A drone's nose camera tilts by hand from level to 45° down. This rear half of its housing holds the camera module in place and limits the tilt. Coordinates from the tilt axis: x along it, y up, z forward, camera level.

- The front half meets it at z 0, 23 × 14.6 mm with corners of 1.8 mm radius. It has 1.6 mm sockets at (±8.8, −2.8), pilot holes for 1.4 mm screws at (±8, 2.8), and full 3 mm pivot pins on the axis.
- The module's back, 9 × 9 mm, must rest at z 1.5.
- Its flex, 12.5 mm wide, leaves backward at y −2.7 and must never be pinched.
- Fixed stops: at level, two ribs at x ±9 with their tops at y −5.8, 7.7 to 8.9 mm behind the axis. At 45°, a bar with its underside at y 3.9, from 7.8 mm behind the axis.
- Apart from whatever meets the stops, stay within 7.8 mm of the axis.

One per aircraft, 100,000 a year.

Anything that turns within a set radius is best a drum, so the back is a half drum of 7.3 mm radius about the tilt axis. It clears the bar's lower edge by 1.4 mm at every angle. It is moulded in ABS with 1 mm walls. With square ends, its four corners would stand 0.7 mm out past the front half's rounded ones at the joint, so the curved edges of both ends are rounded, to 1.8 mm outside and 0.8 mm inside.

Two fins stand out to 9.3 mm behind the axis, between y −5.8 and −3.8. At level their undersides lie on the ribs. At 45° their upper corners rise to (9.3 − 3.8) × 0.707 = 3.9 mm and meet the bar. Each is 4.2 mm wide at x ±9, so 13.8 mm stays open between them, and the 12.5 mm flex passes there without being caught at a stop. It leaves through a slot 13.2 × 1.5 mm.

Inside, two ribs support the module at z 1.5 and hold its sides. Two 1.5 mm pegs line the halves up. Solid, the posts that carry them would be up to 3.8 mm thick, and would sink and slow the cooling. So each is cored from behind to z −1, 1.8 mm across at the drum's back with 1° of draft, which leaves walls of 1 mm, and up to 1.9 mm where a post runs into the drum's end. The screw heads sink into wells, so they do not stand out of the drum.

The part in CadQuery (millimetres):

```python
"""Camera back."""

import math
import cadquery as cq

WALL = 1.0
DRAFT = 1.0
RIB_DRAFT = 0.6
BODY_SCREW, ARM_SCREW = 1.7, 1.4  # thread-forming
CLEAR = {BODY_SCREW: 2.1, ARM_SCREW: 1.7}
BOSS = {BODY_SCREW: 3.6, ARM_SCREW: 3.2}
HEAD = {BODY_SCREW: (3.2, 1.4), ARM_SCREW: (2.7, 1.15)}  # across, high
CAMERA_SIZE = (23, 14.6)
CAMERA_CORNER = 1.8  # radius, as on the front half
CAMERA_FACE = 6
TRUNNION_D = 3
TRUNNION_END = 14.2
CAMERA_PEG, CAMERA_PEG_D, CAMERA_SCREW, CAMERA_SEAT = (8.8, -2.8), 1.5, (8, 2.8), -1.3
FIN_X, FIN_WIDTH, FIN_LENGTH, FIN_LOW, FIN_HIGH = 9, 4.2, 9.3, -5.8, -3.8  # stop fins; the flex passes between them
FLEX_SLOT = (13.2, 1.5)
FLEX_LOW = -2.7
SENSOR_Z = 1.5
SENSOR_SIZE = 9
FAR = 60  # reach of cutters


def both_sides(x, y):
    return [(x, y), (-x, y)]


def posts(d, z0, z1, at, angle=DRAFT):
    """A boss or a cored hole on both sides, d across at z0."""
    return (
        cq.Workplane("XY", origin=(0, 0, z0))
        .pushPoints(both_sides(*at))
        .circle(d / 2)
        .extrude(z1 - z0, taper=angle)
    )


def holes(d, z0, z1, at):
    return posts(d, z0, z1, at, 0)


def drum(inset=0):
    x, depth = CAMERA_SIZE[0] / 2 - inset, CAMERA_SIZE[1]
    x_low = x - depth * math.tan(math.radians(DRAFT))
    ends = (
        cq.Workplane("XZ")
        .polyline([(-x, 0), (x, 0), (x_low, -depth), (-x_low, -depth)])
        .close()
        .extrude(FAR / 2, both=True)
    )
    return (
        cq.Workplane("YZ", origin=(-FAR / 2, 0, 0))
        .circle(CAMERA_SIZE[1] / 2 - inset)
        .extrude(FAR)
        .intersect(ends)
        .edges("not %LINE")  # the curved edges of both ends
        .fillet(CAMERA_CORNER - inset)
    )


def make_camera_back():
    """A half drum about the pivot."""
    back = -CAMERA_SIZE[1] / 2
    room = (
        drum(WALL)
        .cut(posts(BOSS[ARM_SCREW] + 0.6, back, 0, CAMERA_PEG))
        .cut(posts(HEAD[ARM_SCREW][0] + 3, back, 0, CAMERA_SCREW))
    )
    sensor_ribs = (
        cq.Workplane("XY", origin=(0, 0, back + 0.6))
        .pushPoints(both_sides(SENSOR_SIZE / 2 - 0.05, -0.5))
        .rect(2.7, 1.3)
        .extrude(SENSOR_Z + 1.5 - (back + 0.6), taper=RIB_DRAFT)
    )
    sensor = (
        cq.Workplane("XY", origin=(0, 0, SENSOR_Z))
        .rect(SENSOR_SIZE + 0.1, SENSOR_SIZE)
        .extrude(CAMERA_FACE - SENSOR_Z)
    )
    fins = (
        cq.Workplane("XY", origin=(0, 0, -FIN_LENGTH))
        .pushPoints(both_sides(FIN_X, (FIN_LOW + FIN_HIGH) / 2))
        .rect(FIN_WIDTH, FIN_HIGH - FIN_LOW)
        .extrude(FIN_LENGTH - 2.5)
        .cut(drum(WALL / 2))  # rooted in the rounded ends
    )
    trunnion_x = CAMERA_SIZE[0] / 2 - WALL - 0.2
    trunnion = (
        cq.Workplane("YZ", origin=(trunnion_x, 0, 0))
        .circle((TRUNNION_D + 0.1) / 2)
        .extrude(TRUNNION_END - trunnion_x)
    )
    flex_slot = (
        cq.Workplane("XY", origin=(0, FLEX_LOW, back))
        .rect(*FLEX_SLOT)
        .extrude(-3.5 - back)
    )
    return (
        drum()
        .cut(room)
        .union(holes(CAMERA_PEG_D, -0.5, 2, CAMERA_PEG))
        # The pegs' posts are cored from behind
        .cut(posts(BOSS[ARM_SCREW] + 0.6 - 2 * WALL, back, -WALL, CAMERA_PEG))
        .cut(posts(HEAD[ARM_SCREW][0] + 0.5, back, CAMERA_SEAT, CAMERA_SCREW))
        .cut(holes(CLEAR[ARM_SCREW], back, 0, CAMERA_SCREW))
        .union(sensor_ribs)
        .cut(sensor)
        .union(fins)
        .cut(trunnion)
        .cut(trunnion.mirror("YZ"))
        .cut(flex_slot)
    )


result = make_camera_back()
```
